The inside wall of a drone's duct, at the height where the propeller runs. Heights are from the ground, radii from the rotor's axis.

- Below, it enters a channel in a plastic ring, and is glued to the channel's inner wall. The channel's floor is at z 76.6, its mouth at z 82, and its inner wall at radius 149.0. It is 11 mm wide, and sixteen 8 mm drain holes through its floor, from radius 150.5 outward, must stay open.
- Above, it ends under a thin lip at z 123.7. A foam ring, 6 mm high and 149.4 mm in inside radius, is bonded round its top.
- The blade tips pass at radius 146, about z 121. The bore there must leave them 3 mm.
- The duct may nudge a wall at 0.2 m/s; the bore should stay round.
- The bonded joint below must not slide out if the glue lets go of the part.
- Weight counts: aim for under 30 g.
- 100 needed a year, used outdoors.

With foam and lip bonded round it, the liner needs little stiffness of its own, so it can be foil. I cut a strip of 0.2 mm 5052 by laser, roll it to about 140 mm inside radius, so that it closes on the ring, and paint it. Fitted over 0.1 mm of glue, it has an inside radius of 149.1 mm. It stands 47.1 mm high, from the channel's floor to the lip, and weighs about 24 g bare, or 28 g with 0.03 mm of paint on both sides. The tips keep 3.1 mm.

It is an open strip with a nominal 0.8 mm seam. Sprung against the channel's inner wall, it takes its roundness from the ring, and the seam takes up any error in its length. A closed hoop would have to match the ring exactly. A disc of 298 mm diameter inside the strip's top holds it out to the foam while the glue sets.

Glue can let go of smooth metal. Twelve 3.6 mm holes, 3 mm above the lower edge, lie wholly inside the 5.4 mm lap. Glue fills them and, with a dab 1 mm thick and 5 mm wide over the back of each, keys the strip in the channel. The dabs stay clear of the drain holes.

The model, in FreeCAD:

```python
"""Upper liner. z = 0 is its lower edge, on the channel's floor, 76.6 above the ground."""

import FreeCAD as App
import Part
from FreeCAD import Vector

BOND = 0.1
BORE_R = 149
DUCT_H = 124
LIP_T = 0.3
FOIL = 0.2
LINER_R = BORE_R + BOND  # inside of the inner skins
SEAM, SKIN_HOLE = 0.8, 3.6  # the liner is an open strip, sprung against its channel: the seam takes up what it is long or short
RING_Z, RING_H, RING_WALL = 70, 12, 1.2  # the plastic ring, of H-section, which meets a wall first; the blades clear a bump of 0.35 m/s, and near steel the craft flies at 0.2
RING_TOP = RING_Z + RING_H
RING_LAP = (RING_H - RING_WALL) / 2  # depth of the channels that take the skins
LINER_H = DUCT_H - LIP_T - (RING_TOP - RING_LAP)
KEY_HOLES, KEY_Z = 12, 3
LINER_KEYS = [(360 * (k + 0.5) / KEY_HOLES, KEY_Z) for k in range(KEY_HOLES)]  # angle, z: holes in the upper liner's lap, which key it to the glue in the ring


def radial(angle, r, z):
    """A place on a duct's wall, its Z along the radius."""
    turn = App.Placement(Vector(0, 0, 0), App.Rotation(Vector(0, 0, 1), angle))
    return turn * App.Placement(Vector(r, 0, z), App.Rotation(Vector(0, 1, 0), 90))


inner_r = LINER_R
height = LINER_H
holes = LINER_KEYS
thickness = FOIL

skin = Part.makeCylinder(inner_r + thickness, height)
skin = skin.cut(Part.makeCylinder(inner_r, height))
skin = skin.cut(Part.makeBox(4, SEAM, height, Vector(inner_r - 2, -SEAM / 2, 0)))
for angle, z in holes:
    hole = Part.makeCylinder(SKIN_HOLE / 2, 4, Vector(0, 0, -2))
    skin = skin.cut(hole.transformed(radial(angle, inner_r, z).toMatrix()))

result = skin
Part.show(result)
```
